Thirty thousand a year of the housing that holds a guitar tuner's worm gear behind the head. Datum: the string post's axis at the head's back face; x runs along the row of tuners, y toward the key, z into the wood.

- Head: 14 mm thick, 10 mm hole. A hollow bush comes through from the face and clamps the housing; it has an M8 x 0.75 male thread that ends at z = 2.5.
- Post: 5.92 mm, turning.
- Wheel: 10 mm over its teeth, from z = -8.5 to -4.5, with a 7.5 mm hub up to -3.1.
- Worm: 7.92 mm, axis at x = 8, z = -6.5, from y = -8 to 4, then a 3.92 mm shaft. A 9 mm thrust washer runs on the housing at y = 13.5 and presses with 51 N.
- Lid: disc, 12.3 x 0.8 mm, put in last, inner face at z = -11.2.

The string's torque tries to twist the housing on the wood with 230 N mm. Neighbours stand 24.5 mm apart. Grease inside, sweat outside.

At 30,000 a year a die pays for itself, so the case is cast in zinc and plated with copper and nickel. Two slides core the worm's room. The bores are cast under size and then cut, because gear centres need truer holes than a casting gives.

A collar, 9.9 mm wide at its root and 8 mm long, stands in the head's hole and takes the post's side pull. It is threaded M8 x 0.75 over its outer 6.8 mm, so the bush engages for 5.5 mm. Below it a 3 mm floor carries the 6 mm post bearing.

The worm runs in an 8 mm bore with a coned end and its shaft in a 4 mm bore out to the flat nose. Walls are mostly about 1.6 mm, and the case takes up 20.8 mm of the 24.5 mm pitch.

An ear holds one wood screw 10.5 mm from the post; 230 / 10.5 = 22 N stops the twist. Once the gear is greased, the rim is rolled over the lid, which needs no screws.

The part in FreeCAD (millimetres):

```python
"""Tuner case."""

import FreeCAD as App
import Part
from FreeCAD import Vector
from math import radians, tan

PLAY = 0.05  # round the lid, on the radius
DRAFT = 1
DRILL_POINT = 118
TUNER_SCREW = (2, 12)
MODULE = 0.5
TEETH = 18
WORM_PD = 7
WORM_X = (MODULE * TEETH + WORM_PD) / 2
WORM_Z = -6.5
WORM_BORE = 8
SHAFT_BORE = 4
POST_BORE = 6
CASE_WALL = 1.6
CASE_FLOOR = 3
CASE_EAR_R = 3.2
CASE_EAR_T = 2.5
CASE_H, CASE_BACK, CASE_SEAT, CASE_NOSE, TUNER_SCREW_AT = 12, -8, 4, 13.5, (0, -10.5)
LID_D, LID_T, LID_LIP = 12.3, 0.8, (13.8, 11.4, 0.7)  # the lip as rolled over the lid: outside, bore, height
TUNER_HOLE, COLLAR_H, COLLAR_THREAD, COLLAR_DRILL = 10, 8, 6.8, 7.3  # the standard hole for die-cast tuners
BUSH_D = 8
TUNER_EAR = Vector(*TUNER_SCREW_AT, -CASE_EAR_T)

X, Y, Z = Vector(1, 0, 0), Vector(0, 1, 0), Vector(0, 0, 1)


def turned(profile, axis=Z, origin=Vector(0, 0, 0)):
    """A profile of (radius, height), turned about the axis."""
    points = [origin + X * radius + axis * height for radius, height in profile]
    return Part.Face(Part.makePolygon(points + points[:1])).revolve(origin, axis, 360)


def turned_on_worm(profile):
    return turned(profile, Y, Vector(WORM_X, 0, WORM_Z))


def ring(outside, bore, height):
    return Part.makeCylinder(outside / 2, height).cut(Part.makeCylinder(bore / 2, height))


def drafted_cone(radius, height, direction):
    return Part.makeCone(radius, radius - height * tan(radians(DRAFT)), height, Vector(0, 0, 0), direction)


def drafted_barrel(width, back, front, height):
    """A block hung from z = 0, drafted on all four sides and rounded along the bottom."""
    inset = height * tan(radians(DRAFT))
    left, right = WORM_X - width / 2, WORM_X + width / 2
    block = Part.makeWedge(
        left + inset, -height, -front + inset, -front, left,
        right - inset, 0, -back - inset, -back, right,
    )
    block.rotate(Vector(0, 0, 0), X, 90)
    edges = [e for e in block.Edges if e.BoundBox.ZMax < -height + 0.01 and e.BoundBox.XLength < 0.01]
    return block.makeFillet(width / 2 - 0.6, edges)


WHEEL_ROOM_R = MODULE * (TEETH + 2) / 2 + 0.3


def tuner_casting():
    """The bores are cored under size. The rim is left out here: it is cast standing, 0.7 mm thick and about 1.2 mm past z = -12, and drawn only as rolled."""
    case = drafted_cone((TUNER_HOLE - 0.1) / 2, COLLAR_H, Z)
    x, y = TUNER_SCREW_AT
    left, right = x - CASE_EAR_R, x + CASE_EAR_R
    sides = Part.makePolygon([Vector(left, y, 0), Vector(left, 0, 0), Vector(right, 0, 0), Vector(right, y, 0)])
    end = Part.Arc(Vector(right, y, 0), Vector(x, y - CASE_EAR_R, 0), Vector(left, y, 0)).toShape()
    ear = Part.Face(Part.Wire(sides.Edges + [end])).extrude(Vector(0, 0, -CASE_EAR_T))
    wheel_room = drafted_cone(WHEEL_ROOM_R + CASE_WALL + 0.3, CASE_H, -Z)
    case = case.fuse(wheel_room).fuse(ear)
    for width, back, front, height in (
        (WORM_BORE + 2 * CASE_WALL, CASE_BACK, CASE_SEAT + 3, CASE_H),
        (2 * SHAFT_BORE, CASE_SEAT, CASE_NOSE + 1, SHAFT_BORE - WORM_Z),
    ):
        case = case.fuse(drafted_barrel(width, back, front, height))
    case = case.removeSplitter()
    case = case.cut(Part.makeBox(60, 10, 60, Vector(-30, CASE_NOSE, -30)))
    case = case.cut(turned([
        (0, -CASE_H), (LID_D / 2 + PLAY, -CASE_H), (LID_D / 2 + PLAY, LID_T - CASE_H), (WHEEL_ROOM_R + 0.3, LID_T - CASE_H),
        (WHEEL_ROOM_R, -CASE_FLOOR), (POST_BORE / 2 - 0.6, -CASE_FLOOR), (POST_BORE / 2 - 0.2, COLLAR_H), (0, COLLAR_H),
    ]))
    for core in worm_cores():
        case = case.cut(core)
    return case.removeSplitter()


def worm_cores():
    """The worm's room and its shaft's bore, as cast from both ends."""
    return [
        turned_on_worm([(0, far), (bore / 2 - 0.2, far), (bore / 2 - 0.6, CASE_SEAT), (0, CASE_SEAT)])
        for bore, far in ((WORM_BORE, CASE_BACK - 1), (SHAFT_BORE, CASE_NOSE + 1))
    ]


def bored_case():
    d, point = TUNER_SCREW[0], tan(radians(DRILL_POINT / 2))
    case = tuner_casting()
    for tool in (
        Part.makeCylinder(POST_BORE / 2, CASE_H + COLLAR_H, Vector(0, 0, -CASE_H)),
        turned([
            (0, -COLLAR_DRILL / 2 / point), (COLLAR_DRILL / 2, 0), (COLLAR_DRILL / 2, COLLAR_H - COLLAR_THREAD),
            (BUSH_D / 2, COLLAR_H - COLLAR_THREAD), (BUSH_D / 2, COLLAR_H), (0, COLLAR_H),
        ]),
        turned_on_worm([
            (0, CASE_BACK), (WORM_BORE / 2, CASE_BACK), (WORM_BORE / 2, CASE_SEAT), (0, CASE_SEAT + WORM_BORE / 2 / point),
        ]),
        Part.makeCylinder(SHAFT_BORE / 2, CASE_NOSE - CASE_BACK + 1, Vector(WORM_X, CASE_BACK, WORM_Z), Y),
        Part.makeCylinder((d + 0.2) / 2, CASE_EAR_T, TUNER_EAR),
        Part.makeCone(d, 0, d, TUNER_EAR),
    ):
        case = case.cut(tool)
    return case.removeSplitter()


lip = ring(*LID_LIP).translated(Vector(0, 0, -CASE_H - LID_LIP[2]))
result = bored_case().fuse(lip).removeSplitter()
Part.show(result)
```
